The most heavily loaded pinion of a car servo drives its output gear. Heights are from the pinion's lower face, where it rests on another gear.

- Output gear: 32 teeth, module 0.5, 20 degrees, shift −0.3, axis 11.0 mm away, its face reaching up to 3.8.
- Driving wheel: 2.2 mm thick with a 4.8 mm hole, sits on the same axle from 4.1 up, and must be fixed to the pinion.
- Axle: fixed steel, 2.99 mm across from 0.1 to 3.9, thinner beyond.
- A turning bell, 9.4 mm across, stands 9.6 mm away on the other side.

Stall puts 98 N on the teeth, and 142 N on the axle together with the driving wheel's load; speed is at most 266 rpm. Play here goes almost straight to the steering. Greased, 30,000 a year.

Centres of 11.0 mm with module 0.5 leave 12 teeth. So few would be undercut; a shift of +0.3 just prevents that and thickens the roots. The tips measure 7.3 mm and clear the bell by 1.25 mm.

Over 3.8 mm of shared face, 98 N bends the teeth with about 170 MPa. Their surface is the harder case, with contact pressure estimated near 1,150 MPa. So the pinion is hobbed from 16MnCr5 and case-hardened to 58 HRC, only about 0.1 mm deep, which leaves the small teeth a tough core.

The bore is ground to 3.00 mm after hardening, for 0.01 mm of play. On the axle's 3.8 mm the load makes 142 / (2.99 x 3.8) = 12.5 MPa on average. The wheel's share, about 44 N, acts at 5.2, above the thick part. So the whole load lies 0.9 mm above that part's middle, and its upper end bears about 32 MPa, which greased steel carries at stall, when nothing turns. About 1 mm of steel remains between bore and tooth roots.

Above the 4.1 mm of teeth a ground spigot, 4.825 mm across, is pressed into the wheel. It may close the bore slightly, but the thick part of the axle ends before it.

CAD program (FreeCAD, mm):

```python
"""Third pinion, drawn upside down: its lower face is at z = 4.1, the wheel's underside at z = 0, and the spigot reaches down to z = -2.2."""

import math
import FreeCAD as App
import Part
from FreeCAD import Vector

MESH_4 = (0.5, 12, 32, 0.3, 0.03)
PINION_THINNING = 0.01  # the output gear's teeth give the rest of the backlash
PRESSURE_ANGLE = 20


def pinion_of(mesh):
    return dict(module=mesh[0], teeth=mesh[1], shift=mesh[3], backlash=PINION_THINNING)


LEAD_IN = 0.15
GEAR_PRESS = 0.025  # interference of the spigot in the driving wheel
JOURNAL_BORE = 3
WHEEL_3_T, PINION_3_L, SPIGOT_3_D = 2.2, 4.1, 4.8


def spline(points):
    curve = Part.BSplineCurve()
    curve.interpolate(points)
    return curve.toShape()


def teeth(module, teeth, shift, backlash, z=0, pressure_angle=PRESSURE_ANGLE):
    """An involute gear's section at height z, with a tooth on +X."""
    alpha, pitch = math.radians(pressure_angle), module * teeth / 2
    base, tip, root = pitch * math.cos(alpha), pitch + module * (1 + shift), pitch - module * (1.25 - shift)
    involute = lambda a: math.tan(a) - a
    thickness = module * (math.pi / 2 + 2 * shift * math.tan(alpha)) - backlash
    half = lambda r: thickness / (2 * pitch) + involute(alpha) - involute(math.acos(min(base / r, 1)))
    polar = lambda r, a: Vector(r * math.cos(a), r * math.sin(a), z)
    radii = [root + (tip - root) * k / 4 for k in range(5)]
    step = 2 * math.pi / teeth
    edges = []
    for k in range(teeth):
        a = k * step
        edges += [
            spline([polar(r, a - half(r)) for r in radii]),
            Part.Arc(polar(tip, a - half(tip)), polar(tip, a), polar(tip, a + half(tip))).toShape(),
            spline([polar(r, a + half(r)) for r in reversed(radii)]),
            Part.Arc(polar(root, a + half(root)), polar(root, a + step / 2), polar(root, a + step - half(root))).toShape(),
        ]
    return Part.Face(Part.Wire(edges))


def half_section(points):
    """A closed (radius, height) profile in the XZ plane, to revolve."""
    return Part.Face(Part.makePolygon([Vector(x, 0, z) for x, z in points + points[:1]]))


def bore(d, z0, z1, lead_in=LEAD_IN):
    """The half section of a through hole with a lead-in at each mouth."""
    r = d / 2
    return half_section([(0, z0), (r + lead_in, z0), (r, z0 + lead_in), (r, z1 - lead_in), (r + lead_in, z1), (0, z1)])


mesh = MESH_4
length = PINION_3_L
spigot_d = SPIGOT_3_D + GEAR_PRESS
spigot_l = WHEEL_3_T
bore_d = JOURNAL_BORE

r = spigot_d / 2
origin, axis = Vector(0, 0, 0), Vector(0, 0, 1)
pinion = teeth(**pinion_of(mesh)).extrude(Vector(0, 0, length))
spigot = half_section([(0, 0), (0, -spigot_l), (r - 0.1, -spigot_l), (r, -spigot_l + 0.3), (r, 0)])
pinion = pinion.fuse(spigot.revolve(origin, axis, 360)).removeSplitter()
pinion = pinion.cut(bore(bore_d, -spigot_l, length, 0.1).revolve(origin, axis, 360))

result = pinion
Part.show(result)
```
